On a guitar case's draw latch, this link joins the lever on the base to a hook on the lid and supplies the spring that keeps the latch shut. It pivots in 2.6 mm holes through the lever's two cheeks (19.6 mm across their outsides, 1.2 mm thick, open between) and lies in a hook 12 mm wide; shut, the holes' axis and the hook's seat are 47.0 mm apart, of which play takes 0.3 mm. The latch should pull about 200 N, at which link and case walls together give some 1.2 mm, and must survive 300 N without leaving the lever; the link has to swing past a bracket 24 mm wide over its pin heads, and 60,000 are needed a year for outdoor use.

A bent wire is link and spring in one. I take 2.2 mm stainless 301 spring wire, which turns freely in the 2.6 mm holes and needs no plating. Between centres it is 47.0 - 0.3 - 1.2 = 45.5 mm long, so closing the latch stretches it by the wanted amount.

The legs are 36 mm apart, which leaves 33.8 mm inside to pass the 24 mm bracket. Each leg then pulls 8.2 mm outside the lever's cheek: 100 N x 8.2 / 1.05 = about 780 MPa at the normal pull. At 300 N the wire comes near its elastic limit, so the length must be held closely. All four bends lie in one plane, with radii of 12 and 8 mm, for a wire former.

The pull tries to spread the ends out of their holes. After fitting, both are pinched flat inside the lever to 4 x 1 mm, 0.7 mm a side wider than the hole, and meet the cheek after 0.2 mm.

The part in CadQuery (millimetres):

```python
"""Latch loop."""

from math import cos, dist, radians, sin
import cadquery as cq

DRAFT = 3
T = 1.2
PIN_D = 3
PIN_HOLE = 3.2
BRACKET_W = 22
PIVOT_DEEP, PIVOT_OUT, CRANK = 22, 6, 8
LEVER_W = BRACKET_W - 2 * T  # peening the pin draws the cheeks onto the lever, so that it stays where it is put
THROW = 95
SEAT_DEEP = 16.5
SEAT_OUT = 5.2
WIRE, WIRE_HOLE, LOOP_W, LOOP_R, STUB_R, STUB = 2.2, 2.6, 36, 12, 8, 7
PINCH_W, PINCH_T, PINCH_PLAY = 4, 1, 0.2  # inside the lever's cheeks the loop's ends are pinched flat, wider than their holes, so that it can't spread
PRELOAD = 1.2  # latched, with all play taken up, loop and walls spring so much and hold the lever past centre

# Places as (deep, out) from the base's wall; the lid's wall leans from it by twice the draft
LEAN = radians(2 * DRAFT)
SHUT = (PIVOT_DEEP + CRANK * sin(radians(THROW)), PIVOT_OUT + CRANK * cos(radians(THROW)))
SEAT = (-SEAT_DEEP * cos(LEAN) - SEAT_OUT * sin(LEAN), SEAT_OUT * cos(LEAN) - SEAT_DEEP * sin(LEAN))
LOOP_L = dist(SHUT, SEAT) - (WIRE_HOLE - WIRE + PIN_HOLE - PIN_D) / 2 - PRELOAD
pinched = True

x, tip, shoulder = LOOP_W / 2, LOOP_W / 2 - STUB_R - STUB, LEVER_W / 2 - T - PINCH_PLAY
path = (
    cq.Workplane("XY")
    .moveTo(-tip, 0)
    .lineTo(-x + STUB_R, 0)
    .tangentArcPoint((-x, -STUB_R), relative=False)
    .lineTo(-x, -LOOP_L + LOOP_R)
    .tangentArcPoint((-x + LOOP_R, -LOOP_L), relative=False)
    .lineTo(x - LOOP_R, -LOOP_L)
    .tangentArcPoint((x, -LOOP_L + LOOP_R), relative=False)
    .lineTo(x, -STUB_R)
    .tangentArcPoint((x - STUB_R, 0), relative=False)
    .lineTo(tip, 0)
)
loop = cq.Workplane("YZ", origin=(-tip, 0, 0)).circle(WIRE / 2).sweep(path)
if pinched:
    pinch = (
        cq.Workplane("YZ", origin=(-shoulder, 0, 0))
        .slot2D(PINCH_W, PINCH_T, 90)
        .extrude(shoulder - tip)
    )
    loop = (
        loop.cut(cq.Workplane("XY").box(2 * shoulder, PINCH_W, PINCH_W))
        .union(pinch)
        .union(pinch.mirror("YZ"))
    )

result = loop
```
